- A removable cover closes the service opening of a delivery robot. Three of these brackets give its screws something to bite on.
- Datum: the corner where the plane of the cover's seat meets the mounting plate.
- The cover's sunk screw seat bears on an upright face, 44 mm from the mounting plate. An M4 × 8 screw comes through 2.5 mm of plastic, and nobody can hold a nut behind it.
- The mounting plate is steel with an M4 thread 17 mm inward from the datum. Two brackets stand on a plate and one hangs under another.
- Beside two of them a circuit board's edge lies 15 mm from the screws' line.
- Load: the cover's foam seal and a hand that pulls at it. The cover comes off for each battery change.
- 4,500 a year.

Two faces at right angles, each with one screw, make a simple angle: a laser-cut strip with one bend. The same piece serves standing or hanging, as both places share the 44 and 17 mm distances.

The sheet is 4 mm thick because the cover's screw threads straight into it. The M4 × 8 leaves 5.5 mm beyond the plastic, so it fills all 4 mm of thread, one diameter in steel. That spares a nut or insert that could work loose behind the cover.

The strip is 20 mm wide, 10 each side of the screws, which keeps 5 mm from the circuit board. The upright leg runs 9 mm past its thread and the foot 8 mm past its hole. The foot's hole is 4.5 mm, so the bracket can be shifted a little to meet the cover. Corners are rounded to 4 mm and the piece is tumbled, since hands reach past it, then zinc plated.

CAD program (CadQuery, mm):

```python
"""Hatch bracket."""

import cadquery as cq

HATCH_T, HATCH_REACH, HATCH_FOOT = 4, 44, 17  # its brackets
CLEAR = {3: 3.4, 4: 4.5, 5: 5.5, 6: 6.6, 8: 9}  # clearance holes, ISO 273 medium

wide = 20
back, top = -HATCH_FOOT - 8, HATCH_REACH + 9
bend = 2 * HATCH_T  # outer radius; the inner one is HATCH_T

# The folded strip, before its outline and holes are cut.
bracket = (
    cq.Workplane("YZ")
    .moveTo(back, 0)
    .lineTo(-bend, 0)
    .tangentArcPoint((0, bend), relative=False)
    .lineTo(0, top)
    .lineTo(-HATCH_T, top)
    .lineTo(-HATCH_T, bend)
    .tangentArcPoint((-bend, HATCH_T), relative=False)
    .lineTo(back, HATCH_T)
    .close()
    .extrude(wide / 2, both=True)
)
bracket = bracket.edges("(|Z and <Y) or (|Y and >Z)").fillet(4)

foot_hole = cq.Workplane("XY").center(0, -HATCH_FOOT).circle(CLEAR[4] / 2).extrude(10, both=True)
hatch_hole = cq.Workplane("XZ").center(0, HATCH_REACH).circle(4 / 2).extrude(10, both=True)

result = bracket.cut(foot_hole).cut(hatch_hole)
```
